- One side of a row of an omni wheel 310 mm across. It joins the hub to twelve carriers that hold the rollers. Datum: the row's middle plane and the wheel's axis.
- Hub: a pilot of 39.94 mm, a flat face 24 mm from the plane, and four M8 threads on a 58 mm circle.
- Carriers: one every 30 degrees. Seen from their side, one stands 7.5 degrees anticlockwise of each M8 thread. The wheel's other row sits turned over on the same hub, so that its carriers stand midway between these. Each foot ends 16.5 mm from the plane. It is a radial blade 5.4 mm thick that starts at radius 60, with a round boss of 11.4 mm at radius 75. An M5 screw comes through each boss from the far side, where a cover holds the foot's other end.
- Rollers stay outside radius 94 at 14 mm from the plane.
- Load: 100 N m of drive torque, at worst through one carrier.
- Dust and splashes. 400 a year.

Torque tries to swing each carrier round its screw. 100 N m is 645 N at the tread, 80 mm outside the screw: 52 N m, or 26 for each end of the foot. A screw alone can't hold that. So every foot sits in a pocket 2.5 mm deep whose flanks run from radius 60 to the rim; they bear with roughly 100 MPa, well under the yield of 6061.

The pockets are 6 mm wide with a 12 mm round, some 0.3 mm wider than the foot at each side, under a 0.5 mm lead-in. They set the ring's size, so they are milled in the same set-up as the 40 mm bore.

Between hub face and foot lie 7.5 mm; with the pocket that makes a disc 10 mm thick, and leaves 7.5 mm of thread for each M5 screw. A radius of 90 mm clears the rollers by 4. Four 9 mm holes take the hub's screws.

The blank is laser cut and the finished disc powder coated, with the bore, the pockets, the threads and both faces out to radius 38 masked. A coat of 0.06 mm or more would take at least 0.12 mm off the bore, which has only 0.06 mm of play on the hub's pilot.

The part in CadQuery (millimetres):

```python
"""Omni disc. z = 0 is the face toward the carriers, 14 mm from the row's middle plane; the hub lies toward -z."""

from math import sqrt
import cadquery as cq

CLEAR = {3: 3.4, 4: 4.5, 5: 5.5, 6: 6.6, 8: 9, 10: 11}
LEAD_IN = 0.5
ROLLERS = 12
ROW_PHASE = -7.5
ROLLER_STEP = 360 / ROLLERS
BLADE_W = 33
BLADE_ROOT = 60
DISC_R = 90
DISC_T = 10
DISC_GAP = 28
DISC_SCREW_R = 75
POCKET_DEPTH, POCKET_W, POCKET_D = (BLADE_W - DISC_GAP) / 2, 6, 12  # 0.25 a side round a cast foot, under a lead-in
HUB_PILOT = 40
HUB_PCD = 58

CARRIER_ANGLES = [ROW_PHASE + ROLLER_STEP * k for k in range(ROLLERS)]


def foot_pocket(z=0, grow=0):
    """The outline of a round pocket on a slot, grown by an even margin."""
    r, w = POCKET_D / 2 + grow, POCKET_W / 2 + grow
    dx = sqrt(r**2 - w**2)
    inner = BLADE_ROOT + POCKET_W / 2
    outer = 2 * DISC_SCREW_R - BLADE_ROOT + POCKET_W / 2
    return (
        cq.Workplane("XY", origin=(0, 0, z))
        .moveTo(inner, -w)
        .lineTo(DISC_SCREW_R - dx, -w)
        .threePointArc((DISC_SCREW_R, -r), (DISC_SCREW_R + dx, -w))
        .lineTo(outer, -w)
        .threePointArc((outer + w, 0), (outer, w))
        .lineTo(DISC_SCREW_R + dx, w)
        .threePointArc((DISC_SCREW_R, r), (DISC_SCREW_R - dx, w))
        .lineTo(inner, w)
        .threePointArc((inner - w, 0), (inner, -w))
        .close()
    )


def pocketed_disc(blank):
    """A side of an omni row, from z = 0 down, with a pocket for each carrier's foot."""
    lead_in = cq.Solid.makeLoft([foot_pocket(-LEAD_IN).val(), foot_pocket(0, LEAD_IN).val()])
    pocket = foot_pocket().extrude(-POCKET_DEPTH).union(cq.Workplane(obj=lead_in))
    for angle in CARRIER_ANGLES:
        blank = blank.cut(pocket.rotate((0, 0, 0), (0, 0, 1), angle))
    return blank


blank = (
    cq.Workplane("XY")
    .circle(DISC_R)
    .circle(HUB_PILOT / 2)
    .polarArray(HUB_PCD / 2, 45, 360, 4)
    .circle(CLEAR[8] / 2)
    .polarArray(DISC_SCREW_R, ROW_PHASE, 360, ROLLERS)
    .circle(5 / 2)
    .extrude(-DISC_T)
)

result = pocketed_disc(blank)
```
